Wing rib wanted for the region where an aircraft's plug-in outer wing hands over its load. There are four per aircraft, 600 a year, about 110 mm apart.

The wing section is NACA 2414, chord 336 mm, under 0.9 mm bonded skins. By station from the leading edge, with heights from the chord plane:

- Spar at 62: a 9 mm thick web between two 12 x 3 mm caps against the skins.
- Rear web at 265.5, 3 mm thick. Both webs are already standing when the rib arrives from above. They are slotted from the top down to height 4.
- Tubes at height 5.5: 32 mm at 82.5 and 18 mm at 205. They slide in afterwards and get bonded, the 32 mm one also to the thick spar web all along it, which takes the outer wing's bending.
- Stringers, 2 x 5 mm on edge, on both skins at 106, 148, 190 and 235.
- A cable loom near 151.
- A wooden strip inside the leading edge, back to 3.9, that joins the two skins.

The air load is about 36 N a rib at 3.8 g.

The rib's own load is small. Its work is to hold two tubes, two webs and eight stringers in line while the glue sets. A laser-cut plate of 3 mm birch plywood does that accurately, and bonds to everything it touches.

The rib is slotted from below up to height 4, so it drops over both webs in half laps. The slots are 9.2 and 3.2 mm wide. The tube holes also have 0.2 mm of play, enough for epoxy.

The 32 mm tube nearly touches the spar's web, and the wood between hole and slot would be a sliver that breaks off. I open the two into each other there.

The outline lies 0.15 mm inside the skins, as a glue line. Notches take the caps and stringers. A 46 x 22 mm window passes the loom, and a 20 mm hole lightens the nose. The rib runs from station 4 to 314.

CAD program (build123d, mm):

```python
"""Joiner rib, lying flat: the leading edge is at x = 0, stations run toward -x, and heights from the chord plane run along y."""

import functools
import math
from collections import namedtuple
from build123d import *

BOND, PLAY = 0.15, 0.2  # epoxy line; play of tabs, slots and sleeves
PLY = 3
SEAM_Y = 570
TIP_Y = 1530
ROOT_CHORD, TIP_CHORD = 336, 238
WING_THICK = 0.14
WING_CAMBER = 0.02
SKIN = 0.9
EDGE = 2.2
RIB_NOSE = 4  # the ribs stop at the strip that laps the skins' seam in the leading edge
STRINGER_W, STRINGER_H, STRINGER_SHARES = 2, 5, (0.315, 0.44, 0.565, 0.7)  # they divide the skins into fields that don't buckle
SPAR, CAP_W, CAP_T, WEB_MID = 62, 12, 3, 4  # main spar
DOUBLER = 262  # the web is three plies thick for this far on both sides of a seam: 960 N of shear at 5.7 g
CENTRE_RIBS = (107.5, 220, 335, 440)
Joiner = namedtuple("Joiner", "station sleeve d bore reach lead_in")  # reach: into the panel
JOINERS = {"Main": Joiner(82.55, 32, 30, 27, 247, 1), "Rear": Joiner(205, 18, 16, 14, 222, 0.6)}  # the main sleeve lies along the spar's rear doubler
JOINER_Z = 5.5
CABLE_WAY = 151
LOCK = 114
FLAP_CHORD = 58
WEB_AHEAD = 12.5
SWEEP = math.atan((ROOT_CHORD - TIP_CHORD) / (TIP_Y - SEAM_Y))
REAR_WEB = ROOT_CHORD - FLAP_CHORD - WEB_AHEAD
AILERON_Y = 824
CUT = Mode.SUBTRACT
SIDES = (1, -1)


def window(xs, ys, r=0.0, mode=CUT):
    """In a sketch: a rectangle between the given edges."""
    with Locations((sum(xs) / 2, sum(ys) / 2)):
        if r:
            RectangleRounded(abs(xs[1] - xs[0]), abs(ys[1] - ys[0]), r, mode=mode)
        else:
            Rectangle(abs(xs[1] - xs[0]), abs(ys[1] - ys[0]), mode=mode)


def holes(points, d, mode=CUT):
    with Locations(*points):
        Circle(d / 2, mode=mode)


def about(middle, width):
    return middle - width / 2, middle + width / 2


def naca(u):
    """Half thickness of a NACA four-digit section of thickness 1, closed at the trailing edge."""
    return 5 * (0.2969 * math.sqrt(u) - 0.126 * u - 0.3516 * u ** 2 + 0.2843 * u ** 3 - 0.1036 * u ** 4)


def chord_at(y):
    return ROOT_CHORD - max(abs(y) - SEAM_Y, 0) * math.tan(SWEEP)


@functools.cache
def wing_foil(chord=ROOT_CHORD, thick=None):
    """A section as its chord and the height of its upper (1) or lower (-1) face at a share of the chord."""
    edge, thick = EDGE * max(chord, TIP_CHORD) / ROOT_CHORD, thick or WING_THICK * chord

    def height(u, side):
        camber = (0.8 * u - u * u) / 0.16 if u < 0.4 else (0.2 + 0.8 * u - u * u) / 0.36
        return thick * WING_CAMBER / WING_THICK * camber + side * (thick * naca(u) + u * edge / 2)
    return chord, height


@functools.cache
def foil_arcs(foil, side, inset=0.0):
    """One face as a chain of tangent arcs from nose to tail, inset inside the outer surface."""
    chord, height = foil
    knots = [(Vector(-inset, 0), Vector(-0.06, side).normalized())]
    for u in (0.02, 0.1, 0.3, 0.5, 0.72, 1):
        way = Vector(-chord * 1e-6, height(u + 1e-6, side) - height(u, side)).normalized()
        knots.append((Vector(-u * chord, height(u, side)) + Vector(-way.Y * (u < 1), way.X) * side * inset, way))
    arcs = []
    for (a, s), (b, t) in zip(knots, knots[1:]):
        v, bend = b - a, 2 * (1 - s.dot(t))
        reach = (math.sqrt(v.dot(s + t) ** 2 + bend * v.dot(v)) - v.dot(s + t)) / bend
        joint = (a + s * reach + b - t * reach) / 2
        arcs.append(Edge.make_tangent_arc(a, s, joint))
        arcs.append(Edge.make_tangent_arc(joint, arcs[-1] % 1, b))
    return arcs


def foil_face(foil, inset=0.0):
    top, low = (foil_arcs(foil, side, inset) for side in SIDES)
    return Face(Wire([*top, Edge.make_line(top[-1] @ 1, low[-1] @ 1), *low]))


def foil_z(foil, station, side, inset=0.0):
    arc = next(a for a in foil_arcs(foil, side, inset) if (a @ 1).X <= -station)
    centre = arc.arc_center
    return centre.Y + math.copysign(math.sqrt(arc.radius ** 2 - (station + centre.X) ** 2), (arc @ 0.5).Y - centre.Y)


def cap_z(y, side):
    """The inner face of a spar cap; it runs straight from the seam to the tip."""
    root, tip = (min(side * foil_z(wing_foil(chord), station, side, SKIN + PLAY) for station in about(SPAR, CAP_W)) for chord in (ROOT_CHORD, TIP_CHORD))
    return side * (root + (tip - root) * max(abs(y) - SEAM_Y, 0) / (TIP_Y - SEAM_Y) - CAP_T)


def rear_web_station(y):
    return REAR_WEB if abs(y) < SEAM_Y else chord_at(y) - (FLAP_CHORD + WEB_AHEAD) / math.cos(SWEEP)


def stringer_z(foil, station, side, wall=SKIN):
    """The middle of a stringer that stands on the inside of a skin."""
    return side * (min(side * foil_z(foil, edge, side, wall + 0.05) for edge in about(station, STRINGER_W)) - STRINGER_H / 2)


def stringer_notches(foil, stations, wall=SKIN, skew=0.0):
    """In a rib's sketch."""
    for station in stations:
        for side in SIDES:
            window(about(-station, STRINGER_W + BOND + skew * station / foil[0]), (stringer_z(foil, station, side, wall) - side * (STRINGER_H / 2 + 0.1), side * 50))


y = CENTRE_RIBS[-1]
thick = PLY
lock_hole = 0.0

foil, web = wing_foil(chord_at(y + thick / 2)), rear_web_station(y)
stations, skew = [share * chord_at(y) for share in STRINGER_SHARES], thick * math.tan(SWEEP) * (y > SEAM_Y)
doubled = abs(y - SEAM_Y) < DOUBLER
with BuildPart() as rib:
    with BuildSketch():
        add(foil_face(foil, SKIN + BOND))
        window((0, -RIB_NOSE), (-50, 50))
        window((22 - foil[0] if y < AILERON_Y else PLY / 2 + PLAY - web, -400), (-50, 50))
        for side in SIDES:
            window(about(-SPAR, CAP_W + PLAY), (cap_z(y, side) - side * 0.05, side * 50))
        stringer_notches(wing_foil(chord_at(y)), stations, skew=skew)
        window(about(-SPAR, (3 if doubled else 1) * PLY + PLAY), (WEB_MID, -50))
        if doubled:
            window((-SPAR, -SPAR - 8), (-3, WEB_MID))
        holes([(-34, 3)], round(foil[0] / 17))
        if y < AILERON_Y:
            window(about(-web, PLY + PLAY + skew), (WEB_MID, -50))
            for joiner in JOINERS.values():
                holes([(-joiner.station, JOINER_Z)], joiner.sleeve + PLAY)
            window(about(-CABLE_WAY, 46), about(JOINER_Z, 22), 10)
        else:
            for front, back in zip(stations, stations[1:]):
                window((-front - 4, 4 - back), [foil_z(foil, back, side, SKIN) - side * 4.5 for side in SIDES], 4)
        if lock_hole:
            holes([(-LOCK, JOINER_Z)], lock_hole)
    extrude(amount=thick / 2, both=True)

result = rib.part
```
